- Insulates a wire feeder, which may become live at welding voltage, from the metal tray that it stands on.
- The tray's flat is 182 mm long and 54 mm wide, and 8 mm thick.
- Two M10 screws, 140 mm apart, hold the feeder down. From the tray's rear end they are at 23 and 163 mm, and from its free long edge at 32 mm.
- Each screw has an insulating bush, 13 mm across, that enters from below and ends 12 mm above the tray's underside. The screws must clamp feeder to tray, not to the bushes.
- The feeder, with this part under it, is shifted up to 4 mm each way along the tray.
- 4.25 kg rests on it. Dust and some oil.
- Yearly need: 1,000.

The bush settles the thickness. It stands 4 mm above the 8 mm tray, so the pad must be thicker than that to be the thing that is clamped. At 5 mm it leaves the bush 1 mm short.

Acetal insulates, takes up little water and isn't hurt by oil. The weight spread over the pad is negligible. A flat shape with two holes is laser-cut from sheet, without a tool.

It is 174 mm long, 8 mm less than the tray, so after a 4 mm shift either way it still lies wholly on the flat. It uses the full 54 mm of width. The holes are round, 13.5 mm, close round the bushes: the pad travels with the feeder, and only the tray needs room for the shift. The corners have a 6 mm radius.

CAD program (CadQuery, mm):

```python
"""Feeder pad; z = 0 on the tray, whose rear end lies at x = -238 and whose free long edge lies at y = -42."""

import cadquery as cq

BRACKET_R = 14
WEB_FAR = 26
PAD_T = 5
BUSH_D = 13
TRAY_X = (-238, -56)
TRAY_Y = -42
FEEDER_POINTS = [(-215, -10), (-75, -10)]

x0, x1 = TRAY_X[0] + 4, TRAY_X[1] - 4
y0, y1 = TRAY_Y, WEB_FAR - BRACKET_R

holes = cq.Workplane("XY").pushPoints(FEEDER_POINTS).circle((BUSH_D + 0.5) / 2).extrude(PAD_T)

result = (
    cq.Workplane("XY", origin=(x0, y0, 0))
    .box(x1 - x0, y1 - y0, PAD_T, centered=False)
    .edges("|Z")
    .fillet(6)
    .cut(holes)
)
```
